One housing for a robot arm's large joints, 120 a year. Heights are along the joint's axis from the axis of a side port, at right angles to it.

- Gear, from below: flange 107 across, seated at -47, with twelve M4 screws on a 97 circle; body 88 across, up to -26.
- Motor's end shield, which holds the front bearing: 88 across, -25.8 to -22.2, bonded.
- Motor stator: 85 across, -14 to 6, bonded; windings 80 across, up to 10.
- Rear motor bearing: 37 × 7, its lower face at 11.
- Above it: a brake solenoid on two M3, and a 100 mm circuit board on three M3 posts at radius 45.
- Motor plug, 12 mm, passes upward.
- Side port: the next link's spigot, 99.9 across and 11.5 long, with eight radial M4 threads. Its shoulder is 71 from the joint's axis.
- Wires run from the port up past the motor to the board.
- Lid, on a foam gasket, screwed to the board's posts: its lip is 107.2 across. The housing's rim crosses the axis at 39.5 and rises 19° toward the port.
- Mouth: at -66.3, 0.5 from the link that turns against it. A rubber ring over that gap sits on the housing, 113 across and 2.5 high. A 1 mm strip round the port's collar, on 111, covers the screws.
- Brake slip torque: 195 N m.
- Outside about 120 mm across, light, painted.

Two crossing barrels with a wire way between them would be mostly chips if milled from the solid, and 120 a year won't pay for a die. So it is sand cast in A356 round one core, then bored.

The barrel's bores step down from the mouth: 107.4, 88, 85 and 82 mm, then the 37.01 mm bearing seat. Stator, motor shaft and gear therefore go in from one end. An 8 mm bulkhead carries the rear bearing, and on its top the solenoid and board posts. A 13 mm hole in it passes the motor's plug.

The barrel is 116 mm outside, which leaves a 4 mm wall round the board. The cast pocket behind the port opens upward beside the motor for the wires. The port's collar takes the spigot in a 100 mm bore, with eight countersunk M4 screws. Where the next joint turns about the port's axis, its brake twists the port at slip, and each carries 195 / 0.05 / 8 = 490 N. The housing's own brake bends the port, and the screws at its sides then carry up to 4 × 195 / (8 × 0.1) = 975 N. That is 126 MPa in shear on an M4's 7.75 mm² core, which a steel screw bears.

The model, in build123d:

```python
"""Large housing."""

import math
from collections import namedtuple
from functools import cache
from build123d import *

SHOULDER_OUT = 137.8
GAP = 0.5
LEAD = 0.5
SEAT_PLAY = 0.01
Seam = namedtuple("Seam", "name outside band bore width lip ring screw count")
SEAM_LARGE = Seam("Large", 116, 111, 100, 11.5, 3, 10, (4, 12), 8)
SLIDE_RING_T = 1


class Large:
    """J1 to J3. Heights along the axis from the port's centre line, the lid upward."""
    name, seam, radius, port, mouth = "Large", SEAM_LARGE, 58, 57, 66.3
    rim, slope, room, core, pocket, pocket_x, blend = 39.5, 19, 54, 47, 97, 28, 6
    lid = ((0, 19, 59), (8, 15, 58.2), (16, 11, 55.5), (22, 7.5, 49), (26, 5.5, 34), (27.2, 5, 14))  # rise, tilt, radius
    face, case, case_d, body_d, output_d, cup_d = -63.5, (-59, -47, -26), 107, 88, 82, 62  # strain wave gear, size 25
    case_pcd, case_screw, case_count = 97, (4, 20), 12
    flange_pcd, flange_screw, flange_count, web, rim_bore, pilot_d, dowel = 68, (5, 16), 8, 7, 84, 40, (4, 10)
    hollow, journal, end_d, seat_d, shaft_bore, flats = (18, 16), 25, 24, 30, 19, 22.6
    tight, grommet, seal, bush = 0.035, (6, 1), (26, 4), (26, 4)  # the wave generator's press fit; length and wall; outside and width; flange and length
    bearing, bearing_d, bearing_w = "6805", 37, 7
    shield_t, stator_d, stator_bore, stack, winding, bulkhead = 4, 85, 52, (-14, 6), 4, (11, 19)
    star_z, star_t, star_d, star_root, star_tip, hub_h, hub_pitch, disc_d, disc_z = 23, 2, 48, 36, 8, 9, 1, 46, 7
    spring_t, spring_free, spring_fitted, spring_force, slip = 0.7, 1.6, 1.1, 490, 195  # slip: N m on the joint, whose gear bears 284 for a moment
    solenoid, pin_d, stroke, solenoid_screw, pin_force, pull_watts = (22, 14, 11), 4, 3.5, (3, 8), 2, 12
    posts, post_r, board_r, board_flat, magnet_d, socket_x = (18, 12), 45, 50, 44, 38, 28
    lead_r, lead_d, lead_hole, motor_plug, motor_plug_r, pin_hole = 33, 4.5, 13, (4.5, 11.2), 37.2, 1.9
    wire_x, wire_d, lanes, plug_d, pole_pitch, pole_hole = 50.5, 3.2, (-2.4, 2.2), 13, 6, 2.4
    gear, rated, peak, motor_torque, motor_kt, amps, plug_amps = 25, 108, 150, 1.4, 0.125, 16, (30, 60)  # 46 V give the peak torque at full speed
    grams = {"case": 620, "output": 520, "generator": 160, "stator": 470, "rotor": 190, "solenoid": 22, "pin": 2.5, "spring": 2.2}


Housing = namedtuple("Housing", "name size drop tip")
HOUSING_LARGE = Housing("Large housing", Large, 0, SHOULDER_OUT - Large.mouth - GAP)
POST_ANGLES = (60, 180, 300)
BRAKE_ANGLE = 120
LEAD_ANGLE = 345
PITCH = {2: 0.4, 2.5: 0.45, 3: 0.5, 4: 0.7, 5: 0.8, 6: 1, 8: 1.25, 12: 1, 16: 1.5, 20: 1.5, 24: 1.5}  # from M12 on, connector threads
CLEAR = {2: 2.4, 3: 3.4, 4: 4.5, 5: 5.5, 6: 6.6, 8: 9}
SUNK_HEAD, SUNK_BELOW, POINT = 2.24, 0.3, 0.3  # ISO 10642 head a diameter; head under the face; drill point a diameter
Z = Vector(0, 0, 1)
BOTH = (-1, 1)
Holes = namedtuple("Holes", "kind d depth way spots through head sink", defaults=(True, 0, 0))


def plain(d, depth, way, spots, through=True):
    return Holes("drill", d, depth, way, spots, through)


def tapped(m, depth, way, spots, through=False):
    return Holes("tap", m, depth, way, spots, through)


def sunk(m, depth, way, spots):
    return Holes("sink", CLEAR[m], depth, way, spots, True, round(SUNK_HEAD * m + 2 * SUNK_BELOW, 2))


def polar(r, angle, z=0):
    return (r * math.cos(math.radians(angle)), r * math.sin(math.radians(angle)), z)


def circle_of(pcd, count, z, start=0):
    return [polar(pcd / 2, start + 360 * k / count, z) for k in range(count)]


def pilot_of(h):
    """Diameter and depth that are drilled before a tap or reamer."""
    if h.kind == "tap":
        return round(h.d - PITCH[h.d], 2), h.depth + 3 * PITCH[h.d]
    return h.d - (0.15 if h.d < 12 else 0.25) * (h.kind == "ream"), h.depth


def hole_shape(h):
    r, (pilot, deep) = h.d / 2, pilot_of(h)
    mouth = {"sink": [(h.head / 2, 0), (r, h.head / 2 - r)], "bore": [(h.head / 2, 0), (h.head / 2, h.sink), (r, h.sink)]}.get(h.kind, [(r, 0)])
    foot = [(0, h.depth)] if h.through else [(pilot / 2, h.depth), (pilot / 2, deep)] * (deep > h.depth) + [(0, deep + POINT * pilot)]
    return Solid.revolve(Face(Wire.make_polygon([(x, 0, z) for x, z in [(0, 0), *mouth, (r, h.depth), *foot]])), 360, Axis.Z)


def drill(table):
    """Cuts a table of holes into the part that is being built."""
    for h in table:
        add([Plane(spot, z_dir=h.way).location * hole_shape(h) for spot in h.spots], mode=Mode.SUBTRACT)


def outline(*points, plane=Plane.XZ):
    """A closed sketch through the points; a third number is the radius of the arc that leads to that point."""
    with BuildSketch(plane) as sketch:
        with BuildLine():
            for a, b in zip(points, points[1:] + points[:1]):
                RadiusArc(a[:2], b[:2], b[2]) if len(b) > 2 else Line(a[:2], b[:2])
        make_face()
    return sketch.sketch


def discs(plane, d, *spots):
    with BuildSketch(plane) as sketch:
        with Locations(*(spots or [(0, 0)])):
            Circle(d / 2)
    return sketch.sketch


def seam_rays(seam):
    return [Vector(polar(1, 360 * (k + 0.5) / seam.count)) for k in range(seam.count)]


def collar_holes(seam, at):
    """Countersunk holes round a collar whose tip lies at the place given."""
    plane, wall = Plane(at), (seam.band - seam.bore) / 2 + 0.1
    return [sunk(seam.screw[0], wall, plane.origin - plane.from_local_coords(ray), [plane.from_local_coords(ray * seam.band / 2 - Z * seam.width / 2)]) for ray in seam_rays(seam)]


def collar(seam, z):
    """From the foot of a collar's band, over its tip at height z, to the floor of its bore."""
    band, bore = seam.band / 2, seam.bore / 2
    return [(band, z - seam.width), (band, z), (bore + LEAD, z), (bore, z - LEAD), (bore, z - seam.width - GAP)]


def ring_seat(seam):
    return seam.band / 2 + SLIDE_RING_T


def slanted(z, tilt):
    """A plane through the axis at height z that rises toward the port."""
    return Plane((0, 0, z), x_dir=Rot(0, -tilt, 0).x_axis.direction, z_dir=Rot(0, -tilt, 0).z_axis.direction)


def port_place(housing):
    return Pos(housing.tip, 0, 0) * Rot(0, 90, 0)


@cache
def housing_body(housing, beyond=10):
    """The barrel and its port, blended, with ends that run on past their seams."""
    J = housing.size
    with BuildPart() as body:
        extrude(discs(Plane.XY.offset(-J.mouth - housing.drop - beyond).rotated((0, 0, 180)), 2 * J.radius), 4 * J.radius)
        extrude(discs(Plane.YZ.rotated((90, 0, 0)), 2 * J.port), housing.tip + beyond)
        fillet([e for e in body.edges() if e.geom_type == GeomType.BSPLINE], J.blend)
    return body.part


def barrel_steps(housing):
    """The barrel's bores from its mouth inward: diameter and the height of the shoulder that ends it."""
    J = housing.size
    steps = [(J.case_d + 0.4, J.case[1]), (J.body_d, J.case[2] + J.shield_t), (J.stator_d, J.stack[1]), (J.stator_d - 3, J.bulkhead[0]), (J.bearing_d + SEAT_PLAY, J.bulkhead[0] + J.bearing_w), (J.bearing_d - 3, J.bulkhead[1])]
    return [(d, z - housing.drop) for d, z in steps]


@cache
def port_pocket(housing):
    """The cast hollow of the port, which leads the wires up past the motor to the board"""
    J = housing.size
    with BuildPart() as pocket:
        extrude(discs(Plane.YZ.offset(J.pocket_x), J.pocket), 2 * housing.tip)
        waist = J.case[2] + 4 - housing.drop
        revolve(outline((0, -2 * J.radius), (J.radius, -2 * J.radius), (J.radius, waist - J.radius + J.core), (J.core, waist), (J.core, 2 * J.radius), (0, 2 * J.radius)), Axis.Z, mode=Mode.SUBTRACT)
        fillet([e for e in pocket.edges() if e.bounding_box().max.X < housing.tip], 2)
    return pocket.part


def brake_spots(J, z):
    """The solenoid's two screws."""
    length, width, _ = J.solenoid
    return [Vector(brake_r(J) + length / 2, s * (width / 2 + J.solenoid_screw[0] + 0.5), z).rotate(Axis.Z, BRAKE_ANGLE) for s in BOTH]


def brake_r(J):
    return J.star_d / 2 + 1.5


def housing_holes(housing):
    """Those drilled from the mouth, from the lid's side (the last lets the motor's plug through), and round the collar."""
    J, drop = housing.size, housing.drop
    floor = J.bulkhead[1] - drop
    deep = J.bulkhead[1] - J.bulkhead[0]
    return (
        [tapped(J.case_screw[0], J.case_screw[1] - (J.case[1] - J.case[0]) + 1.5, Z, circle_of(J.case_pcd, J.case_count, J.case[1] - drop, 180 / J.case_count))],
        [tapped(3, 6, -Z, [polar(J.post_r, a, floor) for a in POST_ANGLES]), tapped(J.solenoid_screw[0], J.solenoid_screw[1] - 0.5, -Z, brake_spots(J, floor)), plain(J.lead_hole, deep, -Z, [polar(J.lead_r, LEAD_ANGLE, floor)])],
        collar_holes(J.seam, port_place(housing)))


@cache
def make_housing(housing):
    J, seam, far = housing.size, housing.size.seam, 3 * housing.size.radius
    mouth = -J.mouth - housing.drop
    steps = barrel_steps(housing)
    bores = [(steps[0][0] / 2, mouth)] + [point for (d, z), (next_d, _) in zip(steps, steps[1:]) for point in ((d / 2, z), (next_d / 2, z))] + [(steps[-1][0] / 2, steps[-1][1])]
    with BuildPart() as casting:
        add(housing_body(housing))
        split(bisect_by=slanted(J.rim, J.slope), keep=Keep.BOTTOM)
        revolve(outline((0, mouth - far), (J.radius + 1, mouth - far), (J.radius + 1, mouth + seam.lip - GAP), (ring_seat(seam), mouth + seam.lip - GAP), (ring_seat(seam), mouth), *bores, (J.room, steps[-1][1]), (J.room, far), (0, far)), Axis.Z, mode=Mode.SUBTRACT)
        seat, under = steps[4][0] / 2, steps[3][1]
        revolve(outline((0, under), (seat + LEAD, under), (seat, under + LEAD), (0, under + LEAD)), Axis.Z, mode=Mode.SUBTRACT)
        add(port_pocket(housing), mode=Mode.SUBTRACT)
        tip = [(J.radius + 2, housing.tip - seam.width), *collar(seam, housing.tip), (0, housing.tip - seam.width - GAP), (0, far), (J.radius + 2, far)]
        revolve(outline(*[(x, r) for r, x in tip]), Axis.X, mode=Mode.SUBTRACT)
        drill(sum(housing_holes(housing), []))
    return casting.part


result = make_housing(HOUSING_LARGE)
```
